A circuit board on a servo motor needs a sealed, screening lid. Origin: the module's swivel axis at its mounting seat, x toward the nose, z up. The base's rim lies at z = 10 and is 26 mm wide. The board's top is at 23.6; an RJ45 socket on it rises to 37.2 and faces the rear, where a bought collar needs a 16 x 15 mm opening centred at z = 30.5 and clips 2.1 mm behind the outer face. M2.5 screws come up from the base at (-55.35, ±8.5) and (-23.5, -6.5), the last through the board and a 1.5 mm rubber washer on it. A driver must reach foot screws at (11.3, ±11.3). The module swings past a 29 mm plug whose axis runs 31 mm to one side at z = 29.5. IP64; 10,000 a year.

The lid has to screen the board, take threads and stay thin, so it is die-cast in zinc with 2 mm walls, which also suit the collar's clip. A slide in the die forms the socket's window. The nose needs care: behind its flutes 1.5 mm is left, which zinc still fills, but between them a room with a plain round end would leave it solid, 6.5 mm thick at the rim and 3.6 mm under the roof. Such a lump cools last and turns porous. So the room's core is carried forward there, 11 mm wide, to leave a 2 mm wall; about 3 mm stays at its corners, beside the flutes. The two lugs behind the rear wall are one bar, with the wall 8.5 mm deep and 7.5 mm high. Solid, it would turn porous too, just where the threads are. So it is cored from below and between its screws, 10 mm wide, to leave 2 mm at the back, at the top and in the room's rear wall. The screws' holes are cast as well, a little narrow, and then drilled out to 2.05 mm and tapped; up to 4.5 mm stays round them.

At 26 mm wide it keeps 3.5 mm from the plug when it lies alongside. The round nose leans back toward the roof, so that it still passes the plug in mid-swing, with about 0.5 mm to spare. The roof is at 42.5 mm, with about 3 mm free over the socket.

The hood seats on its rim alone, with sealant in the joint. A post inside comes down to 24.8 mm, 1.2 mm above the board, so the rubber washer is squeezed by 0.3 mm and holds the board without fighting the rim for contact. That post takes one M2.5 thread; two low lugs behind the rear wall take the others, outside the sealed room. The post is still a lump itself: with its web to the side wall it is solid, 5.2 mm thick at its foot and 6 mm under the roof, and may turn porous at its thread. Before the die is cut, the web should be thinned to 2 mm and the hole cast like the lugs'; the model doesn't have this yet.

Two flutes down the nose let a driver reach the foot screws. With the module swung half a turn, they stand over the other pair. A shallow name panel is sunk in the roof.

CAD program (build123d, mm):

```python
"""Module hood."""

import functools
from math import cos, radians, sin, tan
from build123d import *

DRAFT, CORE_DRAFT = 1, 2
FOOT_SCREWS = 22.6
MODULE_W, MODULE_REAR, MODULE_SIDE_END, MODULE_NOSE, MODULE_NOSE_TOP = 26, -52.5, 7, 17.5, 13.5
BASE_TOP = 10
HOOD_TOP = 42.5
HOOD_WALL = 2
LUG_L, LUG_TOP, FLUTE_R, HOOD_DRAFT = 6.5, 17.5, 3.5, 1.2
NOSE_CORE_W, NOSE_CORE_BOW, LUG_CORE_W, LUG_CORE_D = 11, 1, 10, 1.7
SOCKET_Z = 30.5
BOARD_Z = 22
BOARD_T = 1.6
POST_SCREW = (-23.5, -6.5)
POST_D = 5.2
POST_THREAD = 8
BUFFER_ROOM = 1.2
POST_END = BOARD_Z + BOARD_T + BUFFER_ROOM
LUG_SCREWS = [(MODULE_REAR - LUG_L / 2 + 0.4, side * 8.5) for side in (-1, 1)]
WINDOW = (16, 15)


def turned(point, angle):
    """A point turned about the origin."""
    a = radians(angle)
    return (point[0] * cos(a) - point[1] * sin(a), point[0] * sin(a) + point[1] * cos(a))


def pinwheel(point):
    return [turned(point, 90 * k) for k in range(4)]


def foot_screws(x=0, y=0):
    return [(x + dx, y + dy) for dx, dy in pinwheel((FOOT_SCREWS / 2, FOOT_SCREWS / 2))]


def lean(depth, angle=DRAFT):
    return depth * tan(radians(angle))


def spun(profile):
    """The solid of revolution of (radius, z) points about z."""
    with BuildPart() as solid:
        with BuildSketch(Plane.XZ):
            Polygon(*profile, align=None)
        revolve(axis=Axis.Z)
    return solid.part


def pin(d, z0, z1, angle=CORE_DRAFT):
    """A drafted round, d across at z0 and widening toward z1."""
    return spun([(0, z0), (d / 2, z0), (d / 2 + lean(abs(z1 - z0), angle), z1), (0, z1)])


def drafted(sketch, z0, z1, angle, edge=0):
    """A sketch drawn out from z0 to z1, narrowing by the draft angle (widening, if that is negative), its far edge rounded."""
    way = 1 if z1 > z0 else -1
    with BuildPart() as prism:
        extrude(Plane.XY.offset(z0) * sketch, amount=abs(z1 - z0), dir=(0, 0, way))
        draft(prism.faces().filter_by(Plane.XY, reverse=True), Plane((0, 0, z0), z_dir=(0, 0, way)), angle)
        if edge:
            fillet(prism.faces().sort_by(Axis.Z)[-1 if way > 0 else 0].edges(), edge)
    return prism.part


def tap_drill_depth(thread, pitch):
    return thread + 3 * pitch


def tapped(d, pitch, thread):
    """A blind tapped hole from z = 0 down, with its drill's point."""
    core, depth = (d - pitch) / 2, tap_drill_depth(thread, pitch)
    return spun([(0, 1), (d / 2, 1), (d / 2, -thread), (core, -thread), (core, -depth), (0, -depth - core * tan(radians(20)))])


def nose_end(z):
    """How far the nose reaches at a height."""
    share = max(z - BASE_TOP, 0) / (HOOD_TOP - BASE_TOP)
    return MODULE_NOSE - (MODULE_NOSE - MODULE_NOSE_TOP) * (0.25 * share + 0.75 * share**2) - lean(max(BASE_TOP - z, 0))


def module_plan(z, rear=MODULE_REAR):
    """The module's outline at a height: straight sides, and a round nose that leans back toward the top."""
    y, x0 = MODULE_W / 2 - lean(abs(z - BASE_TOP)), rear + lean(abs(z - BASE_TOP))
    nose = nose_end(z)
    with BuildSketch(Plane.XY.offset(z)) as plan:
        with BuildLine():
            Polyline((MODULE_SIDE_END, y), (x0, y), (x0, -y), (MODULE_SIDE_END, -y))
            EllipticalCenterArc((MODULE_SIDE_END, 0), nose - MODULE_SIDE_END, y, start_angle=-90, arc_size=180)
        make_face()
        fillet(plan.vertices().group_by(Axis.X)[0], 1.5)
    return plan.sketch


def flutes(z0, z1):
    """Two hollows in the nose, over the foot's front screws."""
    with BuildPart() as hollows:
        with Locations(*[p for p in foot_screws() if p[0] > 0]):
            add(pin(2 * FLUTE_R, z0, z1, 1.2))
    return hollows.part


def module_room(inset=0.0):
    half = MODULE_W / 2 - HOOD_WALL - inset
    with BuildSketch() as room:
        Circle(half)
        Rectangle(-MODULE_REAR - HOOD_WALL - inset, 2 * half, align=(Align.MAX, Align.CENTER))
        fillet(room.vertices().group_by(Axis.X)[0], 1)
    return room.sketch


def nose_core(z):
    """The core's outline at a height where it reaches into the nose, between the flutes."""
    x, y = nose_end(z) - HOOD_WALL, NOSE_CORE_W / 2 - lean(z - BASE_TOP, HOOD_DRAFT)
    with BuildSketch(Plane.XY.offset(z)) as plan:
        with BuildLine():
            Polyline((x - NOSE_CORE_BOW, y), (0, y), (0, -y), (x - NOSE_CORE_BOW, -y))
            ThreePointArc((x - NOSE_CORE_BOW, -y), (x, 0), (x - NOSE_CORE_BOW, y))
        make_face()
        fillet(plan.vertices().group_by(Axis.X)[-1], 1.5)
    return plan.sketch


def socket_window():
    """The hood's window for the signal socket, drafted toward the rear."""
    with BuildPart() as window:
        with BuildSketch(Plane.YZ.offset(MODULE_REAR + HOOD_WALL + 1)):
            with Locations((0, SOCKET_Z)):
                RectangleRounded(*WINDOW, 1.5)
        extrude(amount=-HOOD_WALL - 1, taper=-3)
    return window.part


@functools.cache
def module_hood_casting():
    roof = HOOD_TOP - HOOD_WALL
    with BuildPart() as casting:
        loft([module_plan(z) for z in (BASE_TOP, (BASE_TOP + HOOD_TOP) / 2, HOOD_TOP)])
        fillet(casting.faces().sort_by(Axis.Z)[-1].edges(), 1)
        add(flutes(BASE_TOP, HOOD_TOP + 1), mode=Mode.SUBTRACT)
        with BuildSketch(Plane.XY.offset(BASE_TOP)):
            with Locations((MODULE_REAR - LUG_L, 0)):
                RectangleRounded(LUG_L + 1.5, MODULE_W - 0.4, 1.5, align=(Align.MIN, Align.CENTER))
        extrude(amount=LUG_TOP - BASE_TOP, taper=2)
        add(drafted(module_room(), BASE_TOP, roof, HOOD_DRAFT, 0.3), mode=Mode.SUBTRACT)
        # the nose is cored to just below the room's rounded edge
        nose_top = roof - 0.5
        loft([nose_core(z) for z in (BASE_TOP, (BASE_TOP + nose_top) / 2, nose_top)], mode=Mode.SUBTRACT)
        # the lugs' bar is cored between its screws, and their holes are cast a little narrow, for drill and tap
        with BuildSketch(mode=Mode.PRIVATE) as lug_core:
            with Locations((MODULE_REAR, 0)):
                RectangleRounded(LUG_L - HOOD_WALL, LUG_CORE_W, 1, align=(Align.MAX, Align.CENTER))
        add(drafted(lug_core.sketch, BASE_TOP, LUG_TOP - HOOD_WALL, CORE_DRAFT), mode=Mode.SUBTRACT)
        with Locations(*LUG_SCREWS):
            add(pin(LUG_CORE_D, LUG_TOP + 1, BASE_TOP, 1), mode=Mode.SUBTRACT)
        with BuildSketch(mode=Mode.PRIVATE) as post:
            with Locations(POST_SCREW):
                Circle(POST_D / 2)
                Rectangle(POST_D, MODULE_W / 2 - HOOD_WALL + POST_SCREW[1], align=(Align.CENTER, Align.MAX))
        add(drafted(post.sketch, POST_END, roof + 0.5, -1.5))
        # sunken name panel
        with BuildSketch(Plane.XY.offset(HOOD_TOP)):
            with Locations((-22, 0)):
                RectangleRounded(34, 10, 1)
        extrude(amount=-0.4, taper=10, mode=Mode.SUBTRACT)
        add(socket_window(), mode=Mode.SUBTRACT)
    return casting.part


with BuildPart() as hood:
    add(module_hood_casting())
    with Locations(*[Location((x, y, BASE_TOP), (180, 0, 0)) for x, y in LUG_SCREWS]):
        Cylinder(1.25, 2 * (LUG_TOP - BASE_TOP), mode=Mode.SUBTRACT)
    with Locations(Location((*POST_SCREW, POST_END), (180, 0, 0))):
        add(tapped(2.5, 0.45, POST_THREAD), mode=Mode.SUBTRACT)

result = hood.part
```
